Two side plates hold the tilting camera in a quadcopter's nose. Design one, preferably usable on both sides.

- Datum: the tilt axis, at mid-height between two frame plates; distances run rearward from it, and sideways from the aircraft's middle.
- Camera: 19 mm wide, about 8 g. Each side has two M2 threads, one on the axis and one 4.5 mm behind it, level at mid-tilt.
- Travel: 20° either way from mid-tilt, with a stop at each end. Set by hand, it must hold against vibration.
- The frame plates are 1.6 mm thick and 12 mm apart, give or take 0.5 mm with the plywood between them. Their prongs start 5 mm behind the axis and cover 10 to 16 mm sideways. At 12 to 18 mm behind it, notches in their inner edges reach out to 11.7 mm.
- An M3 threaded spacer, 19 mm long, joins the two cheeks 15 mm behind the axis.
- A vertical M2 bolt passes 9.3 mm behind the axis and 13.6 mm sideways.
- The frame's wood begins 22 mm behind the axis.
- 4,000 a year.

One mould should make both sides, so the cheek is symmetrical about its mid-height and is simply turned over. It is a 3 mm plate of glass-filled nylon, injection moulded.

- A 2.2 mm hole takes the pivot screw. The second screw runs in an arc slot of 4.5 mm radius, whose ends stop the tilt at ±20°. Tightening both screws pinches the cheek on the camera, and friction holds the angle.
- Between the prongs the cheek is 12 mm high. Tabs 5.6 mm long enter the notches above and below, and fix it lengthwise. They are thinned to 2 mm, so the notches take less from the prongs.
- Two upright ribs on the outside, 2.2 mm apart, straddle the M2 bolt, which draws both prongs onto the cheek and stops rattle. Each prong bends by up to 0.25 mm to make up for a thicker or thinner sheet of plywood.
- A 3.4 mm hole takes the spacer's screw.
- The rear edge stops 0.8 mm short of the wood, which leaves room for the gate's mark.

The model, in CadQuery:

```python
"""Camera cheek. About the tilt axis, x rearward, z toward the camera; z = 0 is the middle of the plate's thickness, 11 mm from the aircraft's middle. Its arc slot ends the tilt; turned over, it serves the other side."""

import math
import cadquery as cq

PLY, BOARD = 12, 1.6
M3_CLEAR, M2_CLEAR = 3.4, 2.2
NOSE_Y = 118
PRONG_Y = 135
CAMERA_Y = -140
LOCK_R = 4.5
TILT_RANGE = 40
CHEEK_T, CHEEK_AHEAD, CHEEK_PLAY, GATE_ROOM = 3, 5, 0.1, 0.8
TAB_Y, TAB_LENGTH, TAB_T = 125, 6, 2
CLAMP_Y, CLAMP_RIB = 130.7, (1.4, 2.5)  # an M2 bolt between two ribs of each cheek draws the prongs onto it; width and height of a rib
UP = (True, True, False)


def polar(radius, angle):
    """The point (x, y) at a radius and an angle in degrees."""
    return radius * math.cos(math.radians(angle)), radius * math.sin(math.radians(angle))


low, high, tab = PLY / 2, PLY / 2 + BOARD, -CAMERA_Y - TAB_Y
shoulder, half = -CAMERA_Y - PRONG_Y - 2 * CHEEK_PLAY, TAB_LENGTH / 2 - 2 * CHEEK_PLAY
top = [(-CHEEK_AHEAD, high), (shoulder, high), (shoulder, low), (tab - half, low), (tab - half, high), (tab + half, high),
       (tab + half, low), (-CAMERA_Y - NOSE_Y - GATE_ROOM, low)]
play = math.degrees((M2_CLEAR - 2) / 2 / LOCK_R)
end = TILT_RANGE / 2 - play
inner, outer = LOCK_R - M2_CLEAR / 2, LOCK_R + M2_CLEAR / 2

plate = (
    cq.Workplane("XY")
    .polyline(top + [(x, -y) for x, y in reversed(top)])
    .close()
    .extrude(CHEEK_T / 2, both=True)
    .edges("|Z and (>X or >Y or <Y) and (not <X)")
    .fillet(0.5)
    .edges("|Z and <X")
    .fillet(2.5)
)
holes = (
    cq.Workplane("XY")
    .circle(M2_CLEAR / 2)
    .moveTo(tab, 0)
    .circle(M3_CLEAR / 2)
    .moveTo(*polar(inner, -end))
    .threePointArc((inner, 0), polar(inner, end))
    .tangentArcPoint(polar(outer, end), relative=False)
    .threePointArc((outer, 0), polar(outer, -end))
    .tangentArcPoint(polar(inner, -end), relative=False)
    .close()
    .extrude(CHEEK_T, both=True)
)
# thin tabs leave the plates' prongs their width
prongs = (
    cq.Workplane("XY", origin=(tab, 0, -CHEEK_T / 2 - TAB_T))
    .rarray(1, 2 * high, 1, 2)
    .box(TAB_LENGTH, 2 * BOARD, CHEEK_T, centered=UP)
)
ribs = (
    cq.Workplane("XY", origin=(-CAMERA_Y - CLAMP_Y, 0, -CHEEK_T / 2 - CLAMP_RIB[1]))
    .rarray(M2_CLEAR + CLAMP_RIB[0], 1, 2, 1)
    .box(CLAMP_RIB[0], PLY, CLAMP_RIB[1], centered=UP)
)

result = plate.cut(holes).cut(prongs).union(ribs)
```
